Under the tail of an 8.5 kg bench instrument, a plinth fills the gap between the housing's flat sole, 14 mm above the bench, and two rubber feet 16 mm across and 3 mm thick. From the centreline and the line of the housing's two screw bosses, which lie at x ±45 and take 2.9 x 9.5 mm thread-forming screws with heads 5.5 mm across, the feet are centred at x ±88, 15 mm behind that line; chassis screws sit in open wells at x ±70, 5 mm ahead of it, and should be hidden. The sole ends 40 mm behind the line and about 115 mm to each side. A foot may carry 50 N when the instrument rocks on two of them, and 4,000 plinths are needed a year.

The feet take 3 of the 14 mm, which leaves 11 mm for the plinth. I make it a shallow open tray, injection moulded in PC-ABS with 2.5 mm walls and floor, so that it stays light and even in section. It is about 227 mm wide and 102 mm deep, inside the sole's outline and flush with it at the tail, and covers the chassis screws' wells.

The rim bears on the sole and the feet are glued under the flat floor. The sides lean in by 5 degrees toward the bench, which gives ample draft, and the lower edge is rounded by 1.5 mm.

Two bosses rise to the sole at x ±45, so the screws clamp solid plastic and don't bend the floor. Each is hollow from below: the head seats 2.5 mm under the boss's top, more than 5 mm up inside the plinth, where it can't touch the bench.

The model, in CadQuery:

```python
"""Rear plinth, the way up it stands: the bench is at z 0, +y points to the tail, and the line of the housing's two screw bosses is at y 190.

The screws at y -135 hold the front plinth and are left out here.
"""

import math
import cadquery as cq

THIN = 2.5
FOOT_H = 3
ROOT_R = 0.6
WAIST_Y, NOSE_R, TAIL_R = 30, 400, 2500
SOLE_Z = 14
REAR_PLINTH = (116, 128, 230, 11, 3300)
PLINTH_SCREWS = [(x, y) for x in (-45, 45) for y in (-135, 190)]
CLEAR = 3.4


def tan(degrees):
    return math.tan(math.radians(degrees))


def peg(at, d, z0, z1, angle=0.6):
    """A boss or a core pin, d across at its free end z0, that widens toward z1."""
    height = abs(z1 - z0)
    cone = cq.Solid.makeCone(
        d / 2, d / 2 + height * tan(angle), height, cq.Vector(*at, z0), cq.Vector(0, 0, z1 - z0)
    )
    return cq.Workplane(obj=cone)


def plan(half, nose, tail, corner, side, inset=0):
    """A barrel-shaped outline, seen from above."""
    return (
        cq.Sketch()
        .push([(0, nose + NOSE_R)])
        .circle(NOSE_R - inset)
        .push([(half - side, WAIST_Y)])
        .circle(side - inset, mode="i")
        .push([(side - half, WAIST_Y)])
        .circle(side - inset, mode="i")
        .push([(0, tail - TAIL_R)])
        .circle(TAIL_R - inset, mode="i")
        .reset()
        .vertices()
        .fillet(max(corner - inset, 2))
        .reset()
    )


def drafted(shape, inset, z0, z1, angle=1):
    """A barrel-shaped prism from z0 to z1 that narrows toward z1; it has the plan's size at z0."""
    wide = plan(*shape, inset)
    narrow = plan(*shape, inset + abs(z1 - z0) * tan(angle))
    return (
        cq.Workplane("XY")
        .placeSketch(
            wide.moved(cq.Location(cq.Vector(0, 0, z0))),
            narrow.moved(cq.Location(cq.Vector(0, 0, z1))),
        )
        .loft(ruled=True)
    )


shape = REAR_PLINTH

screws = [at for at in PLINTH_SCREWS if shape[1] < at[1] < shape[2]]
tray = drafted(shape, 0, SOLE_Z, FOOT_H, 5).edges("<Z").fillet(1.5)
tray = tray.cut(drafted(shape, THIN, SOLE_Z, FOOT_H + THIN, 5))
for at in screws:
    tray = tray.union(peg(at, 11.5, SOLE_Z, FOOT_H + 1, 1))

# The sharp inside corners, around the floor and at the feet of the bosses
tray = tray.edges().filter(lambda e: abs(e.Center().z - FOOT_H - THIN) < 0.01).fillet(THIN / 2)

for at in screws:
    tray = tray.cut(peg(at, 7, SOLE_Z - THIN, 0, 1).edges(">Z").fillet(ROOT_R))
tray = tray.cut(cq.Workplane("XY").pushPoints(screws).circle(CLEAR / 2).extrude(SOLE_Z))

result = tray
```
